A racing quadcopter's battery, of up to 100 g, rides on this upper deck, and a hard landing makes it press with 10 N. Measured from the centre of the four rotors, with the nose toward -y, it rests on M3 standoffs at (±10.25, -49.5) and M2 standoffs at (±8.5, 18) and (±8.5, 42.6), and it locates two 1 mm camera plates by tabs 3.3 mm long and 1.6 mm high at x ±10, y -44.3 and -23.8. The camera tilts up to 46 degrees about an axis at y -43.5, 8.3 mm below the deck, with an 11.6 mm lens that reaches 8.9 mm ahead of that axis, while the propellers sweep to within 16.4 mm of the centre line at y ±43.8; 2,000 decks are made a year.

FR4 of 1.6 mm is enough here. The longest span is 67.5 mm, from the nose to the middle standoffs. With 10 N in its middle the moment is 169 N mm, and the 14.6 mm of material left beside the windows sees about 27 MPa.

A steeply tilted lens rises to the level of the deck, so the front is open between two horns. The notch has a rounded base and widens from 13 mm toward its mouth. The horns run on to the nose standoffs and hold the plate there.

The outline is at most 27.6 mm wide, inside the propellers' sweep. It is routed from sheet, with rounded inside corners. Ten windows save mass. The four slots are 1.2 mm wide for the 1 mm camera plates, and the tabs end flush with the top face, so the battery doesn't rest on them.

The part in CadQuery (millimetres):

```python
"""Top plate."""

import math
import cadquery as cq

M2_CLEAR = 2.2
M3_CLEAR = 3.2
TOP_T = 1.6
SIDE_T = 1
NOSE_POST, MID_POST, TAIL_POST = (10.25, -49.5), (8.5, 18), (8.5, 42.6)
TAIL_HALF = 11.4
TAIL_Y = 46.2
TAIL_END = [(TAIL_HALF, TAIL_Y - 0.3, 3), (3.8, TAIL_Y + 0.2, 1.5), (1.9, 38.2, 2)]
TOP_EDGE = [(5.8, -37.7, 6), (7.8, -52.3, 2.5), (12.8, -52.3, 2.5), (12.7, -27.5, 2), (13.8, -25.5, 2), (13.8, -21.5, 4), (12.1, -17, 12), (TAIL_HALF, -6, 40), *TAIL_END]
TOP_WINDOWS = [[(4.5, -28.4, 0.9), (7.4, -26.6, 0.9), (7.6, -33.7, 0.9), (4.6, -32, 0.9)],
               [(2.2, -3, 0.9), (6.4, -7, 0.9), (6.4, -13.3, 0.9), (2.2, -9.3, 0.9)],
               [(2.1, 3.3, 0.8), (6.4, 9.8, 0.8), (7.3, -3, 0.8)],
               [(1.7, 24.7, 0.8), (6.3, 24.5, 0.8), (3.0, 12.5, 0.65), (1.7, 12.5, 0.65)],
               [(2.1, 33.3, 0.6), (5.7, 32.1, 0.8), (8.1, 38.4, 0.7), (6.5, 39, 0.7), (4.9, 35.3, 2.5), (2.5, 34.7, 0.6)]]
TOP_HOLE_Y, TOP_HOLE_D = -20.5, 3
CAMERA_W = 19  # micro FPV camera standard
TAB_YS = (-44.3, -23.8)
SLOT_L = 4.6
SLOT_W = 1.2
SIDE_X = (CAMERA_W + SIDE_T) / 2


def outline(corners):
    """A closed wire on XY from corners (x, y, radius)."""
    points, turns = [cq.Vector(x, y) for x, y, _ in corners], []
    for k, (p, (_, _, r)) in enumerate(zip(points, corners)):
        a, b = (points[k - 1] - p).normalized(), (points[(k + 1) % len(points)] - p).normalized()
        half = a.getAngle(b) / 2
        turns.append((p + a * (r / math.tan(half)), p + (a + b).normalized() * (r / math.sin(half) - r), p + b * (r / math.tan(half))))
    start, middle, end = turns[0]
    wire = cq.Workplane("XY").moveTo(start.x, start.y).threePointArc(middle, end)
    for start, middle, following in turns[1:]:
        if (start - end).Length > 1e-6:
            wire = wire.lineTo(start.x, start.y)
        wire = wire.threePointArc(middle, following)
        end = following
    return wire.close()


def symmetric(half):
    """The whole outline from its half at x > 0."""
    return half + [(-x, y, r) for x, y, r in reversed(half)]


def pair(x, y):
    return [(x, y), (-x, y)]


NOSE_POSTS, BODY_POSTS = pair(*NOSE_POST), pair(*MID_POST) + pair(*TAIL_POST)
TAB_SLOTS = [p for y in TAB_YS for p in pair(SIDE_X, y)]

plate = outline(symmetric(TOP_EDGE)).extrude(TOP_T)
for corners in TOP_WINDOWS:
    window = outline(corners).extrude(TOP_T)
    plate = plate.cut(window).cut(window.mirror("YZ"))

result = (
    plate.faces(">Z").workplane(origin=(0, 0, 0))
    .pushPoints(TAB_SLOTS).slot2D(SLOT_L, SLOT_W, 90).cutThruAll()
    .pushPoints(NOSE_POSTS).hole(M3_CLEAR)
    .pushPoints(BODY_POSTS).hole(M2_CLEAR)
    .pushPoints([(0, TOP_HOLE_Y)]).hole(TOP_HOLE_D)
)
```
